Two lifting doors of a fireplace, a spark screen and a glass door, come down on this part, which also bridges the space between the firebox and the room. Measured forward from the firebox's front plate, the glass door's soft pad lands at 8 to 24 mm and the screen's at 60 to 76 mm; both pads are 860 mm long and land 139 mm above the floor, level with the fire opening's lower edge. The doors weigh 12.7 and 4.3 kg, and a hand may add 50 N to each. A ledge of the outer casing, 106 mm above the floor, ends 86 mm in front of the plate, and the gap behind it should be closed. An air lever, 18 mm wide and 3 thick, passes through at a height of 112 to 115 mm and is lifted in from below after this part has been welded on; its centre moves from 388 to 316 mm left of the middle, and it needs a stop at each end. Production is 600 a year.

A single angle of 2 mm S235 does all three jobs: its top takes the doors, its front closes the gap, and a notch in the front stops the lever. It is laser-cut, folded once, welded to the firebox along its rear edge and painted.

The top is 86 mm deep and 880 long, so both pads land wholly on it. With 175 N at 16 mm and 92 N at 68 mm from the weld, the sheet sees about 15 MPa if the load is spread along it, even without help from the fold.

The front hangs down to 100 mm, 6 mm below the casing's ledge, and stands against the ledge's end. The notch is 90 mm wide: the lever's 18 plus its 72 of travel. It is open at the bottom, so the lever can be lifted into it after the sill is welded on, and 11 mm of sill stays above it.

CAD program (FreeCAD, mm):

```python
"""Sill. X runs right from the middle, Y back from the casing's front, Z up from the floor; the firebox's front plate has its face at Y = 124."""

import math

import FreeCAD as App
import Part
from FreeCAD import Vector

RAIL_TOP = 106
SILL_Y, SILL_Z, SILL_T = 38, 139, 2
PLATE = 3
FIRE_FRONT = 127
GATE_X = -388
GATE_ARM = 18
GATE_TRAVEL = 72
GATE_Z = 115
DOOR_HALF = 440


def point(y, z):
    return Vector(-DOOR_HALF, y, z)


# Folded sheet: inside radius SILL_T, outside radius 2 * SILL_T
bend_y, bend_z = SILL_Y + 2 * SILL_T, SILL_Z - 2 * SILL_T
c45 = math.cos(math.radians(45))

inner_back = point(FIRE_FRONT - PLATE, SILL_Z - SILL_T)
inner_top = point(bend_y, SILL_Z - SILL_T)
inner_mid = point(bend_y - SILL_T * c45, bend_z + SILL_T * c45)
inner_front = point(SILL_Y + SILL_T, bend_z)
inner_foot = point(SILL_Y + SILL_T, RAIL_TOP - 6)
outer_foot = point(SILL_Y, RAIL_TOP - 6)
outer_front = point(SILL_Y, bend_z)
outer_mid = point(bend_y - 2 * SILL_T * c45, bend_z + 2 * SILL_T * c45)
outer_top = point(bend_y, SILL_Z)
outer_back = point(FIRE_FRONT - PLATE, SILL_Z)

profile = Part.Wire([
    Part.LineSegment(inner_back, inner_top).toShape(),
    Part.Arc(inner_top, inner_mid, inner_front).toShape(),
    Part.LineSegment(inner_front, inner_foot).toShape(),
    Part.LineSegment(inner_foot, outer_foot).toShape(),
    Part.LineSegment(outer_foot, outer_front).toShape(),
    Part.Arc(outer_front, outer_mid, outer_top).toShape(),
    Part.LineSegment(outer_top, outer_back).toShape(),
    Part.LineSegment(outer_back, inner_back).toShape(),
])
sill = Part.Face(profile).extrude(Vector(2 * DOOR_HALF, 0, 0))

gate_slot = Part.makeBox(
    GATE_TRAVEL + GATE_ARM, 4 * SILL_T, 30,
    Vector(GATE_X - GATE_ARM / 2, SILL_Y - 2 * SILL_T, GATE_Z + 13 - 30),
)

result = sill.cut(gate_slot)
Part.show(result)
```
